Outer side panel for a delivery robot, white, 3,000 a year. Datum: the floor under the robot's middle; x outward, y rearward, z up.

Its rim meets the black inner cover at x = 235, leaning in 0.7°, along (y,z) (-178,36)R60, (184,36)R70, (200,255)R130, (104,405)R200, (140,690)R2000, (244,1170)R38, (16,1150)R85, (-96,745)R3000, (-212,345)R420. The cover ends at z = 240; below that the rim stands beside the shell of the robot's base, which reaches x = 232. The cover's seats for 3.5 mm screws from inside end at x = 239: (120,322), (-110,420), (75,420), (-40,620), (100,620), (15,820), (141,820), (66,1030), (186,1030). Its boss for a screw from outside ends at x = 229, (-172,312).

The chassis offers an M4 thread at x = 231, (-128,72), and a rubber socket for a ball stud at (128,72); the stud's collar starts at x = 235.

Uprights reach x = 238. Stay inside x = 270. A scanner looks sideways at about z = 188, ahead of y = -116. Chairs and knees push with up to 150 N.

The panel is the widest part of the robot, so I keep it shallow: its crowned face peaks at x = 259.5, at a height of 600 mm. Inside a 3 mm wall that still clears the uprights at 238. The crown also stiffens the long face against knees and chairs. A rounded edge and a broad bevel lead from the rim to the face, and let the part leave the mould.

ABS moulding gives the shape and all fixings together. Three hot-runner gates stand in a row up the face, near z = 230, 600 and 970, so the melt runs less than 300 mm, or 100 times the wall. From a single sprue in the middle it would run almost 600 mm, or 200 times the wall, which is too far to count on with ABS. The gates' scars are sanded out before painting.

Nine bosses take the screws from inside, so the face stays almost free of them. Two sunk seats take the outside screws. The lower one has a 5.5 mm hole for its M4 screw, because the cover already locates the panel. A tenth boss holds the ball stud, so the lower rear corner snaps in without a visible screw.

An open notch, 22 mm high and widening forward, clears the scanner's view.

The model, in CadQuery:

```python
"""Right panel."""

import math
import cadquery as cq


def tan(degrees):
    return math.tan(math.radians(degrees))


def sin(degrees):
    return math.sin(math.radians(degrees))


def cos(degrees):
    return math.cos(math.radians(degrees))


WIDTH = 519
DEPTH = 531
WALL = 3  # moulded shells
DRAFT = 1
EASE, ROOT_R = 0.4, 1  # radii in the mouldings' inside corners: between walls as a share of the wall, and at the roots of bosses
WELL_D, WELL_WALL, WELL_FLOOR = 9.5, 2, 2.5  # sunk seat for a screw's head
BOSS_D, BOSS_PILOT = 7.2, 2.9  # for 3.5 thread-forming screws
CLEAR = {3: 3.4, 3.5: 4, 4: 4.5, 5: 5.5, 6: 6.6, 8: 9}  # ISO 273 clearance holes
BASE_W = 230
PILLAR = [(-178, 36, 60, 24), (184, 36, 70, 24), (200, 255, 130, 24), (104, 405, 200, 24), (140, 690, 2000, 24),
          (244, 1170, 38, 42), (16, 1150, 85, 74), (-96, 745, 3000, 80), (-212, 345, 420, 50)]
PILLAR_X = 213  # the black faces toward the trays
RIM_X, RIM_LEAN = 235, 0.7  # the seam between white and black, at the floor, and its lean
PANEL_EDGE = [(0, 0), (6, 0.5), (10, 4)]  # rounded edge: height over the seam, inset
PANEL_BEVEL = 40  # height over the seam at which the bevel has its full width
CROWN = [(0, 248), (600, WIDTH / 2), (1020, 255), (1180, 236)]  # the outer face seen from the front: z, x
NOTCH_Y, NOTCH_Z, NOTCH_H = -116, 181, 22  # where the lidar slot ends in the panel
PANEL_SCREWS = [(120, 322), (-110, 420), (75, 420), (-40, 620), (100, 620), (15, 820), (141, 820), (66, 1030), (186, 1030)]  # from inside
PANEL_UPPER_SCREW, PANEL_LOWER_SCREW = (-172, 312), (-128, 72)
PANEL_STUD = (128, 72)  # a ball stud holds the lower rear corner in a rubber socket
STUD_COLLAR = (8, 2)
PANEL_BOSS_X = 239
PANEL_SEAT_X = 229
TAB_X = 231
GROMMET_LIP = 2
STUD_X = TAB_X + GROMMET_LIP + STUD_COLLAR[1]  # the tip of the panel's boss
FAR = 1500  # longer than any piece


def rounded(corners, inset=0):
    """A wire through anticlockwise corners (u, v, radius), moved in by inset: one size, or one for each side."""
    count = len(corners)
    insets = inset if isinstance(inset, list) else [inset] * count
    points = [cq.Vector(c[0], c[1], 0) for c in corners]
    turns = []
    for k, point in enumerate(points):
        a, b = (point - points[k - 1]).normalized(), (points[(k + 1) % count] - point).normalized()
        bend = a.cross(b).z
        tip = point + (b * insets[k - 1] - a * insets[k]) * (1 / bend)
        radius = corners[k][2] and max(corners[k][2] - math.copysign(1, bend) * (insets[k - 1] + insets[k]) / 2, 0.5)
        half = math.acos(a.dot(b)) / 2
        turns.append((
            tip - a * (radius * math.tan(half)),
            tip + (b - a).normalized() * (radius * (1 / math.cos(half) - 1)),
            tip + b * (radius * math.tan(half)),
        ))
    edges = []
    for k, turn in enumerate(turns):
        if corners[k][2]:
            edges.append(cq.Edge.makeThreePointArc(*turn))
        edges.append(cq.Edge.makeLine(turn[2], turns[(k + 1) % count][0]))
    return cq.Wire.assembleEdges(edges)


def stacked(corners, plane, rows):
    """A ruled solid through the outline at each (height, inset) over a plane."""
    wires = [rounded(corners, inset).moved(plane.location * cq.Location(cq.Vector(0, 0, high))) for high, inset in rows]
    return cq.Solid.makeLoft(wires, True)


def peg(at, diameter, length, draft=DRAFT):
    """A cone that starts at a point with this diameter and widens along x."""
    return cq.Solid.makeCone(diameter / 2, diameter / 2 + length * tan(draft), length, cq.Vector(*at), cq.Vector(1, 0, 0))


def roots(part, room):
    """The square inside corners in which bosses, wells and webs meet the wall round a room."""
    solid, skin = part.solids().val(), room.shells().val()
    found = []
    for edge in solid.Edges():
        point = edge.positionAt(0.5)
        if skin.distance(cq.Vertex.makeVertex(*point.toTuple())) >= 0.01:
            continue
        normals = [face.normalAt(point) for face in edge.ancestors(solid, "Face").Faces()]
        across = normals[0] - normals[-1]
        if math.degrees(normals[0].getAngle(normals[-1])) > 70 and solid.isInside(point + across * 0.1):
            found.append(edge)
    return found


RIM = cq.Plane(origin=(RIM_X, 0, 0), xDir=(0, 1, 0), normal=(cos(RIM_LEAN), 0, sin(RIM_LEAN)))


def panel_body(wall=0):
    """The white panel's outer form: a rounded edge, a bevel and a crowned face. With wall, the room inside it."""
    rows = [(-1, wall - 0.1) if wall and not high else (high - wall * (0.4 if inset < 1 else 0.8), inset + wall * (1 if inset < 1 else 0.6)) for high, inset in PANEL_EDGE]
    rows.append((PANEL_BEVEL - 0.8 * wall, [corner[3] + 0.6 * wall for corner in PILLAR]))

    low, middle, shoulder, high = [cq.Vector(x - wall, -DEPTH, z) for z, x in CROWN]
    foot, head = cq.Vector(0, -DEPTH, low.z), cq.Vector(0, -DEPTH, high.z)
    rise = cq.Edge.makeTangentArc(middle, cq.Vector(0, 0, 1), shoulder)
    outline = cq.Wire.assembleEdges([
        cq.Edge.makeTangentArc(middle, cq.Vector(0, 0, -1), low),
        cq.Edge.makeLine(low, foot),
        cq.Edge.makeLine(foot, head),
        cq.Edge.makeLine(head, high),
        cq.Edge.makeTangentArc(shoulder, rise.tangentAt(1), high),
        rise,
    ])
    crown = cq.Solid.extrudeLinear(outline, [], cq.Vector(0, 2 * DEPTH, 0))
    return cq.Workplane(obj=stacked(PILLAR, RIM, rows)).intersect(crown)


def panel_notch(wall=0):
    notch = [(-DEPTH / 2, NOTCH_Z - NOTCH_H * 0.8, 0), (NOTCH_Y, NOTCH_Z - NOTCH_H / 2, 4), (NOTCH_Y, NOTCH_Z + NOTCH_H / 2, 4), (-DEPTH / 2, NOTCH_Z + NOTCH_H * 0.8, 0)]
    plane = cq.Plane(origin=(BASE_W, 0, 0), xDir=(0, 1, 0), normal=(1, 0, 0))
    return stacked(notch, plane, [(0, -wall), (30, -wall - 30 * tan(DRAFT))])


def make_right_panel():
    middle = panel_body(WALL / 2)
    within = middle.union(cq.Workplane().box(RIM_X - PILLAR_X, 2 * FAR, 2 * FAR).translate(((PILLAR_X + RIM_X) / 2, 0, 0)))
    inner = panel_body(WALL)
    room = inner.faces("%CYLINDER").edges("not %LINE").fillet(EASE * WALL)  # between crown and bevel

    panel = (
        panel_body()
        .cut(room)
        .union(middle.intersect(panel_notch(WELL_WALL)))  # the notch's walls turn in toward the base
        .cut(panel_notch())
    )

    # bosses for thread-forming screws, each from its tip to the wall
    tips = [(PANEL_BOSS_X, y, z) for y, z in PANEL_SCREWS] + [(STUD_X, *PANEL_STUD)]
    bosses = cq.Compound.makeCompound([peg(tip, BOSS_D, 30, DRAFT * 0.75) for tip in tips])
    pilots = cq.Compound.makeCompound([peg(tip, BOSS_PILOT, 30, -DRAFT * 0.6) for tip in tips])
    panel = panel.union(middle.intersect(bosses)).cut(inner.intersect(pilots))

    # sunk screw seats, open through the outer face
    wells = [
        ((PANEL_SEAT_X, *PANEL_UPPER_SCREW), 3.5),
        ((TAB_X, *PANEL_LOWER_SCREW), 5),  # a size over its screw, as the cover locates the panel
    ]
    for (x, y, z), screw in wells:
        panel = (
            panel.union(within.intersect(peg((x, y, z), WELL_D + 2 * WELL_WALL, 34)))
            .cut(peg((x + WELL_FLOOR, y, z), WELL_D, 35))
            .cut(cq.Solid.makeCylinder(CLEAR[screw] / 2, WELL_FLOOR, cq.Vector(x, y, z), cq.Vector(1, 0, 0)))
        )

    return panel.newObject(roots(panel, room)).fillet(ROOT_R)


result = make_right_panel()
```
